- Carries a breaker's spring mechanism and its cover on the front of a lifting carriage.
- Datum: x to the right of centre, z from the floor, lowered.
- Behind: two carriage plates, inner faces x ±143, z 230 to 638.
- In front: two 9.5 mm frame plates at x −97.2 and 106.8, z 232 to 671, tapped M6 in their edges at z 300, 400, 490 and 625.
- A drive link (27 mm eye, 21 mm nuts) passes at x 80, z 367, sloping 19°. It pulls the frame rearward with 420 N m/55 mm = 7.6 kN.
- Selector shaft: 12 mm, x −124.5, z 354. Its 8 mm detent ball rests at (−158.3, 397.3) and (−117.8, 408.6).
- Cover: slides off forward; inner walls x ±174.1, z 182 to 674; M6 side screws at z 305 and 634, 16 mm ahead of the carriage plates. A 26 mm high pointer on its left wall passes rearward at z 265.
- Terminal rail: M5 at x 45, z 535 and 643.
- Earth: the frame, with its 110 V DC motor and coils, is earthed through its screws to this plate; the cover by a lead to an M5 weld stud on the plate's front at x −140, z 215.
- 150 a year.

The link pulls the mechanism against this plate, so the screws are hardly pulled and the plate takes the bending. Most of the 7.6 kN arrives at the right frame plate, 39 mm from the carriage plate, middle to middle, and makes about 230 N m. Spread evenly by the deep frame plates over 382 mm of net height, on 4.76 mm thickness, that would be 160 MPa. But the link pulls 67 mm below the middle of the carriage plates' 408 mm, so the lower end bears 1 + 6 × 67/408 = 2 times as much: 320 MPa, with the plate's ends taken as hinged. Mild steel S235 yields at 235 MPa and won't do; the plate must be S355MC, which yields at 355 MPa. It is laser-cut, folded, welded to the carriage and powder-coated. The seats of the eight frame screws and of the earth stud are masked, so that mechanism and cover stay earthed.

Four tabs, 30 mm wide, fold forward and lie against the cover's walls. The cover's side screws go there, into M6 weld nuts on the tabs' inner faces, so it still slides straight off. The plate itself stays 1 mm clear of either wall, and a notch in its left edge lets the pointer by.

The link's slot is 28 × 38 mm, for the eye at assembly and the nuts when the link is adjusted.

The detent needs no extra part: the ball drops 0.76 mm into two 4.7 mm holes in the plate. The terminal rail's M5 threads are cut in it too.

The part in CadQuery (millimetres):

```python
"""Back plate, lying on its rear face.

The solid's x runs to the right of centre, its y is the height from the floor, and its z runs forward from the carriage plates.
In the constants, y runs rearward and z up.
"""

from math import atan2, cos, degrees, radians, sin, tan
import cadquery as cq


def polar(radius, angle, centre=(0, 0)):
    return centre[0] + radius * cos(radians(angle)), centre[1] + radius * sin(radians(angle))


def heading(a, b):
    return degrees(atan2(b[1] - a[1], b[0] - a[0]))


def grid(xs, ys):
    return [(x, y) for x in xs for y in ys]


T2 = 1.9
T5 = 4.76
T10 = 9.53
CLEAR = {4: 4.5, 5: 5.5, 6: 6.6, 8: 9, 10: 11, 12: 13}  # holes for screws, ISO 273 medium, but fine for M12
BACK_Y, BACK_Z = -52, (186, 671)  # the mechanism's back plate
JACK = (315, 184)
COVER_X = 176
COVER_SCREW_Y, COVER_SCREW_ZS = -68, (305, 634)
CHARGE = (-70, 549)
POINTER_Z = 265
FRAME_X = (-102 + T10, 102)  # inner faces of the side plates
FRAME_OUT = (FRAME_X[0] - T10, FRAME_X[1] + T10)
FRAME_SCREW_ZS = (300, 400, 490, 625)
MECHANISM_SCREWS = grid((FRAME_X[0] - T10 / 2, FRAME_X[1] + T10 / 2), FRAME_SCREW_ZS)
MAIN = (-138, 431)
SPINDLE_D = 12
LINK_X = 80
MAIN_PIN = polar(34, 266)
JACK_PIN = polar(55, 63)  # the link's rear pin, from the jack shaft that it turns
LINK_ENDS = [(MAIN[0] + MAIN_PIN[0], MAIN[1] + MAIN_PIN[1]), (JACK[0] + JACK_PIN[0], JACK[1] + JACK_PIN[1])]
LINK_ANGLE = heading(*LINK_ENDS)
BLOCK_REACH = CHARGE[0] - FRAME_X[0]
SELECTOR = (FRAME_OUT[0] - BLOCK_REACH, 354)
SELECTOR_HALF = 22.5
DETENT_ARM, DETENT_ANGLE = 55, 128  # 30 N on the handle lifts it out
DETENT_SEATS = [polar(DETENT_ARM, DETENT_ANGLE - turn, SELECTOR) for turn in (0, 2 * SELECTOR_HALF)]
DETENT_SEAT_D = 4.7
DIN_X = 45
DIN_SCREW_ZS = (535, 643)
SIDES = (-1, 1)


def link_z(y):
    return LINK_ENDS[0][1] + (y - LINK_ENDS[0][0]) * tan(radians(LINK_ANGLE))


def window(x, y, width, height, radius):
    """A cutter with rounded corners, centred on (x, y)."""
    return cq.Workplane("XY", origin=(x, y, 0)).box(width, height, 4 * T5).edges("|Z").fillet(radius)


def flange(side, z, t, height, radius):
    """A square bend and its leg, 30 wide, on the plate's edge at one side."""
    outer = radius + t
    mid_out, mid_in = [polar(r, -45, (0, outer)) for r in (outer, radius)]
    return (
        cq.Workplane("XZ", origin=(side * half, z, 0))
        .moveTo(0, 0)
        .threePointArc((side * mid_out[0], mid_out[1]), (side * outer, outer))
        .lineTo(side * outer, height)
        .lineTo(side * radius, height)
        .lineTo(side * radius, outer)
        .threePointArc((side * mid_in[0], mid_in[1]), (0, t))
        .close()
        .extrude(15, both=True)
    )


wall = COVER_X - T2
half = wall - 2 * T5

part = (
    cq.Workplane("XY")
    .moveTo(0, sum(BACK_Z) / 2)
    .rect(2 * (wall - 1), BACK_Z[1] - BACK_Z[0])
    .extrude(T5)
    .pushPoints(grid([s * (half + wall) / 2 for s in SIDES], COVER_SCREW_ZS))
    .rect(wall - half, 40)
    .extrude(T5, combine="cut")
    .pushPoints(MECHANISM_SCREWS)
    .circle(CLEAR[6] / 2)
    .extrude(T5, combine="cut")
    .pushPoints([SELECTOR])
    .circle((SPINDLE_D + 0.3) / 2)
    .extrude(T5, combine="cut")
    .pushPoints(DETENT_SEATS)
    .circle(DETENT_SEAT_D / 2)
    .extrude(T5, combine="cut")
    .pushPoints(grid([DIN_X], DIN_SCREW_ZS))
    .circle(5 / 2)
    .extrude(T5, combine="cut")
)
part = part.cut(window(1 - wall, POINTER_Z, 8, 30, 2))  # the pointer passes here
part = part.cut(window(LINK_X, round(link_z(BACK_Y)), 28, 38, 3))  # the drive link passes here

for s, z in grid(SIDES, COVER_SCREW_ZS):
    part = part.union(flange(s, z, T5, 28, T5))

cover_screws = (
    cq.Workplane("YZ")
    .pushPoints(grid(COVER_SCREW_ZS, [BACK_Y - COVER_SCREW_Y]))
    .circle(CLEAR[6] / 2)
    .extrude(COVER_X + 10, both=True)
)
result = part.cut(cover_screws)
```
